Lowering this cover brings its support under the dropped press plate of an emergency switch; raising it lifts the plate and sets the switch again. Coordinates start at the centre of the mounting plane: x right, y up, z outward.

- Run on a base with its deck at z 12.8. Rails at x ±39 to ±41.7 cover y −21 to −14.2 (underside z 15.1) and 4.5 to 11.3 (z 14.8).
- Travel 7 mm down and 0.8 mm up. At the bottom, four sprung keepers on the base's side walls (outer faces x ±40) reach out to x ±40.7 in front of the lugs; pull off forwards past them.
- Hang on two sprung barbs: crests x ±7.7, y −38, reaching z 18.2.
- Hold up the lower edge (y −30) of a press plate with its face at z 23, against 12 N. Release it when that edge moves back 1.2 mm, wherever the plate is pressed; it then drops up to 5 mm.
- Leave at least 60 × 30 mm of the plate open.
- Admit a key 18 × 2 mm from below, centred at z 14.2.
- Match a fixed upper cover 89 mm wide, face z 27, lower edge y 12.3.
- V-0, −10 to +55 °C. Make 100,000 a year.

Release from any press point calls for a single support, so one post, 3 mm wide, stands in the middle. It ends at z 21.8 and overlaps the plate by 1.2 mm. The steady 12 N on that 3 × 1.2 mm contact is only 3.3 MPa, and a thin rib backs the post.

The cover is a U-shaped ABS V0 moulding with a 2 mm face, open at the top, where the upper cover closes the 72 mm wide window. Four lugs run behind the rails with about 0.2 mm play. They thin from 2 mm at the bottom to 1.6 mm at the top, because the two slides that form them draw upward and need draft. Lowered 7 mm, the lugs come clear of the rails. The keepers then overlap them by 0.6 mm and hold the cover until it is pulled off.

Shoulders reach in to x ±6.4 at their roots and, with draft, to about ±6.5 beside the barbs, giving these about 1.2 mm to hold; their ramps push the barbs aside on the way up. The key's slot is 18.6 × 2.3 mm, between two guide ribs.

CAD program (CadQuery, mm):

```python
"""Sliding front."""

from math import radians, tan
import cadquery as cq

WALL = 2
RIB = 1.2
PLAY = 0.2
INSIDE_R = 0.5
DRAFT, RIB_DRAFT = 1, 0.6
SLOPE = tan(radians(RIB_DRAFT))
FRONT = 89
FACE = 27
DECK = 12.8
CORNER_R = 1.3
EDGE_R = 0.8
HALF = FRONT / 2
INSIDE = 42
SEAM = DECK + PLAY
CEILING = FACE - WALL
WINDOW_X = 36
SILL = -23
SPLIT = 11.5
BULGE, REBATE, REBATE_X = 3, 1, 26
LINE_X = WINDOW_X
LINE_Y = SILL + 0.7
LINE_W = 1
LINE_DEEP = 0.5
CROSS_LINE_W = 1.8
ELEMENT_FACE = 23
ELEMENT_Y = (-30, 21.5)
LIP = ELEMENT_FACE + PLAY
DROP = 5
POST_W = 3
POST_LAP = 1.2
POCKET_X = (38.3, 40)
LEDGE_Y = ELEMENT_Y[0] - DROP
LUGS = ((-31, -15), (4.5, 10.5))
LUG_T = 2
BARB_X = 7.7
BARB_Y = -38
CATCH = 1.3
SHOULDER, RAKE = 2.8, tan(radians(8))
KEY_W = 18
KEY_T = 2
KEY_WAY = (KEY_W + 0.6, KEY_T + 0.3)


def about(middle, width):
    return middle - width / 2, middle + width / 2


def pair(shape):
    """The shape and its mirror image on the other side."""
    return shape.mirror("YZ", union=True)


def drafted(outline, z, draft=RIB_DRAFT):
    """A prism that has the outline at z[0] and narrows toward z[1]."""
    prism = outline.extrude(abs(z[1] - z[0]), taper=draft)
    if z[1] < z[0]:
        prism = prism.mirror("XY")
    return prism.translate((0, 0, z[0]))


def block(x, y, z, draft=RIB_DRAFT):
    """A drafted rib, pad or pocket."""
    outline = cq.Workplane().center(sum(x) / 2, sum(y) / 2).rect(x[1] - x[0], y[1] - y[0])
    return drafted(outline, z, draft)


def coved(room):
    """A room whose far corners are rounded."""
    return room.faces(">Z").edges().fillet(INSIDE_R)


def wedge(plane, corners, width):
    """A barb or ramp: its profile on the plane, drawn out to both sides."""
    return plane.polyline(corners).close().extrude(width / 2, both=True)


def apron(inset, z, top=SPLIT):
    """The solid shape of the sliding front, with its curved lower edge."""
    edge, end, r = HALF - inset, LINE_X - LINE_W, CORNER_R
    outline = (
        cq.Workplane()
        .moveTo(end, -edge)
        .lineTo(edge - r, -edge)
        .tangentArcPoint((r, r))
        .lineTo(edge, top - r)
        .tangentArcPoint((-r, r))
        .lineTo(-edge + r, top)
        .tangentArcPoint((-r, -r))
        .lineTo(-edge, -edge + r)
        .tangentArcPoint((r, -r))
        .lineTo(-end, -edge)
        .threePointArc((0, -edge - BULGE), (end, -edge))
        .close()
    )
    return drafted(outline, z, DRAFT)


def lug_ways():
    """Drafted channels in front of the lugs, open at the arms' ends."""
    start, flare = LUGS[0][0], (FRONT - LUGS[0][0]) * SLOPE
    x, z = (POCKET_X[0] + 0.5 - flare, INSIDE + PLAY + flare), (SEAM + LUG_T - flare, CEILING + 0.1 + flare)
    return pair(block(x, z, (-FRONT, -start)).rotate((0, 0, 0), (1, 0, 0), 90))


def key_slot():
    return block(about(0, KEY_WAY[0]), (-FRONT, BARB_Y + 3), (SEAM, SEAM + KEY_WAY[1]), draft=0)


# The arms' ends lean with the upper front's draft, so that the gap is even
lean = tan(radians(DRAFT))
keep = [(-FRONT, 0), (SPLIT - SEAM * lean, 0), (SPLIT + (FRONT - SEAM) * lean, FRONT), (-FRONT, FRONT)]
front = apron(0, (SEAM, FACE), HALF).intersect(wedge(cq.Workplane("YZ"), keep, 2 * FRONT))
front = front.faces(">Y").edges("<X or >X").fillet(CORNER_R)
front = front.faces(">Z").edges().fillet(EDGE_R)

# Grooves run on from the window's lower corners, and a rebate follows the curved edge
lines = pair(block(about(LINE_X, LINE_W), (-FRONT, SILL + 1), (FACE, SEAM)))
for line in (lines, block((-FRONT, FRONT), about(LINE_Y, LINE_W), (FACE, SEAM))):
    front = front.cut(line.cut(apron(LINE_DEEP, (SEAM, FACE - LINE_DEEP))))
front = front.cut(block((-FRONT, FRONT), about(LINE_Y, CROSS_LINE_W), (FACE, FACE - LINE_DEEP), draft=35))
ends = [(-REBATE_X, 1 - HALF), (-WINDOW_X, -HALF - 4), (WINDOW_X, -HALF - 4), (REBATE_X, 1 - HALF)]
rebate = wedge(cq.Workplane("XY", origin=(0, 0, FACE)), ends, 2 * REBATE)
front = front.cut(rebate.cut(apron(REBATE, (SEAM, FACE))))

# Hollow from behind; the window's reveal reaches back to the element
front = front.cut(coved(apron(HALF - INSIDE - 0.1, (SEAM, CEILING), HALF)))
front = front.union(block(about(0, 2 * WINDOW_X + 3), (SILL - 1.5, SPLIT - 0.3), (CEILING, LIP)))
front = front.cut(block((-WINDOW_X, WINDOW_X), (SILL, HALF), (FACE, SEAM)))

# One post in the middle carries the element, so that a press anywhere pushes it off
z = (CEILING, ELEMENT_FACE - POST_LAP)
front = front.union(block(about(0, POST_W), (ELEMENT_Y[0] - RIB, ELEMENT_Y[0]), z))
front = front.union(block(about(0, RIB), (LEDGE_Y - 1, ELEMENT_Y[0] - RIB / 2), z))

# Lugs that run behind the chassis's rails
for lug in LUGS:
    front = front.union(pair(block((POCKET_X[1] + PLAY / 2, HALF - 1), lug, (SEAM + LUG_T + 0.5, SEAM))))
front = front.cut(lug_ways())

# Ramped shoulders, raked like the barbs that hook under them, on two ribs that guide the key
guide, x, y = KEY_WAY[0] / 2, BARB_X - CATCH, BARB_Y + 0.1
front = front.union(pair(block((guide, guide + 2.2), (-HALF - 1.5, y + SHOULDER), (CEILING, SEAM))))
shoulder = (
    cq.Workplane()
    .polyline([
        (x, y),
        (guide + 1, y + (guide + 1 - x) * RAKE),
        (guide + 1, y + SHOULDER),
        (x + SHOULDER - RIB, y + SHOULDER),
        (x, y + RIB),
    ])
    .close()
)
front = front.union(pair(drafted(shoulder, (CEILING, SEAM + KEY_WAY[1]))))
front = front.cut(key_slot())

result = front
```
